A removable lid over two lithium cells in a hexagonal, hand-sized bar. Someone takes it off on site for every battery change.

- Datum: bar centre, X along the bar, Z outward through the lid's ridge.
- Body skin: hexagon 36 across flats, corners R2, one corner at +Z. Opening 62.6 long, 33.6 wide at the skin, sides square to the roof; seat at z = 9.7.
- Body boss, 7 square, top at z = 12.5 in the centre, with an M2 insert. M2 × 8 countersunk screw, head top at z = 17.5.
- Cells 11 wide, 6.5 high, lying on z = 7.5 from x = ±11 outward and rising 1.4°. Allow 0.7 mm of swelling all round.
- A cell may be left sitting on a kerb at |x| = 7.6 to 9; closing the lid must push it outward.
- Sockets at |x| = 15 to 28, tops at z = 12.1, must not lift.
- Leads need the room inside |y| < 14.
- 30 a year.

The lid has to restrain the cells without squeezing them, because pouch cells swell. I fold a 1.2 mm PLA wall over the ridge, with a solid rail along each side that sits on the body at z = 9.7. It is printed on end, so the outer faces and rails stand upright; supports carry the inner ribs.

Two 1.4 mm ribs over each cell are cut to the cell's outline plus 0.7 mm. Their feet end at z = 12.3, 0.2 mm above the sockets, which keeps those in place too. Near the middle a pair of ramps, 3.5 mm high over 2 mm, catches a cell left on its kerb and pushes it home as the lid closes.

One screw in the centre is enough, since the opening locates the lid on all four sides with 0.3 mm of play. Its boss is 7.4 mm across and meets the body's boss at z = 12.5.

The model, in OpenSCAD:

```openscad
// Battery cover.

$fn = 96;

SLIDE_PLAY = 0.2;
SCREW_HEAD_D = 4.48;
SHORT_SCREW = 8;
LONG_SCREW = 20;
SCREW_HOLE_D = 2.4;
SCREW_WELL_D = 4.6;
INSERT_LENGTH = 3;
HOUSING_SIZE = 15;
BODY_LENGTH = 160;
BODY_FLATS = 36;
BODY_CORNER_R = 2;
ROOF_ANGLE = 30;
ROOF_SLOPE = tan(ROOF_ANGLE);
ROOF_COS = cos(ROOF_ANGLE);
RIDGE = BODY_FLATS / 2 / ROOF_COS;
FLOOR_FACE = HOUSING_SIZE / 2;
LEDGE_Y = 14;
COVER_LENGTH = 62;
COVER_WALL = 1.2;
COVER_BOSS = 7;
BATTERY_COVER_WIDTH = 33;
BATTERY_SEAT = 9.7;
BATTERY_BOSS_TOP = 12.5;
RIB = 1.4;
CELL_LENGTH = 56;
CELL_WIDTH = 11;
CELL_HEIGHT = 6.5;
CELL_EDGE_R = 2.5;
CELL_X = 11;
CELL_END_PLAY = 2;
CELL_SWELL = 0.7;
CELL_RISE = 1.4;  // degrees: a cell's outer end lies higher
RAMP_LENGTH = 2;  // on the cover
RAMP_HEIGHT = 3.5;
SOCKET_X = 15;
SOCKET_LENGTH = 13;
SOCKET_HEIGHT = 4.6;
ENDS = [0, 180];

foot = FLOOR_FACE + SOCKET_HEIGHT + SLIDE_PLAY;

// The body's section, so far inside its skin.
module hexagon(inset = 0) {
    offset(r = BODY_CORNER_R - inset)
        rotate(ROOF_ANGLE)
            circle((BODY_FLATS / 2 - BODY_CORNER_R) / ROOF_COS, $fn = 6);
}

module prism(inset = 0, length = BODY_LENGTH) {
    rotate([90, 0, 90])
        linear_extrude(length, center = true)
            hexagon(inset);
}

// The section above a cover's seat, so wide at the skin, its sides square to the roof.
module cover_room(width, seat) {
    skin = RIDGE - width / 2 * ROOF_SLOPE;
    low = width / 2 + (seat - skin) * ROOF_SLOPE;
    high = width / 2 + (RIDGE - skin) * ROOF_SLOPE;
    polygon([[-low, seat], [low, seat], [high, RIDGE], [-high, RIDGE]]);
}

// The room for a sunk M2 screw whose head lies at z = 0.
module screw_well() {
    rotate_extrude()
        polygon([
            [0, -LONG_SCREW],
            [SCREW_HOLE_D / 2, -LONG_SCREW],
            [SCREW_HOLE_D / 2, (SCREW_HOLE_D - SCREW_HEAD_D) / 2],
            [SCREW_WELL_D / 2, (SCREW_WELL_D - SCREW_HEAD_D) / 2],
            [SCREW_WELL_D / 2, RIDGE],
            [0, RIDGE]
        ]);
}

// A cover folded over the ridge, with a rail along each edge and a boss for its screw.
module roof(width, seat, screw_x, boss_top) {
    difference() {
        union() {
            rotate([90, 0, 90])
                linear_extrude(COVER_LENGTH, center = true)
                    intersection() {
                        difference() {
                            hexagon();
                            intersection() {
                                hexagon(COVER_WALL);
                                square([2 * LEDGE_Y, 2 * RIDGE], center = true);
                            }
                        }
                        cover_room(width, seat);
                    }
            intersection() {
                translate([screw_x, 0, boss_top])
                    cylinder(h = RIDGE, r = COVER_BOSS / 2 + SLIDE_PLAY);
                prism(COVER_WALL / 2);
            }
        }
        translate([screw_x, 0, boss_top + SHORT_SCREW - INSERT_LENGTH])
            screw_well();
    }
}

module cell_envelope(play = 0) {
    rotate([90, 0, 90])
        linear_extrude(CELL_LENGTH)
            offset(r = CELL_EDGE_R + play)
                square([CELL_WIDTH - 2 * CELL_EDGE_R, CELL_HEIGHT - 2 * CELL_EDGE_R], center = true);
}

// saddles that keep cells and sockets in place without pressing on them
module saddles() {
    difference() {
        for (end = ENDS, x = [SOCKET_X + SOCKET_LENGTH, SOCKET_X + RIB])
            rotate([0, 0, end])
                translate([x - RIB, -LEDGE_Y, foot])
                    cube([RIB, 2 * LEDGE_Y, RIDGE]);
        for (end = ENDS)
            rotate([0, 0, end])
                rotate([180, 0, 0])
                    translate([CELL_X, 0, -FLOOR_FACE])
                        rotate([0, CELL_RISE, 0])
                            translate([0, 0, -CELL_HEIGHT / 2])
                                cell_envelope(CELL_SWELL);
    }
}

// ramps that push a cell off its kerb and home
module ramps() {
    for (side = [0, 1])
        mirror([side, 0, 0])
            translate([CELL_X - CELL_END_PLAY - RIB, 0, foot])
                rotate([90, 0, 0])
                    linear_extrude(COVER_BOSS, center = true)
                        polygon([
                            [-RIB, 0],
                            [0, 0],
                            [RAMP_LENGTH, RAMP_HEIGHT],
                            [RAMP_LENGTH, RIDGE],
                            [-RIB, RIDGE]
                        ]);
}

union() {
    roof(BATTERY_COVER_WIDTH, BATTERY_SEAT, 0, BATTERY_BOSS_TOP);
    intersection() {
        union() {
            saddles();
            ramps();
        }
        prism(COVER_WALL / 2);
    }
}
```
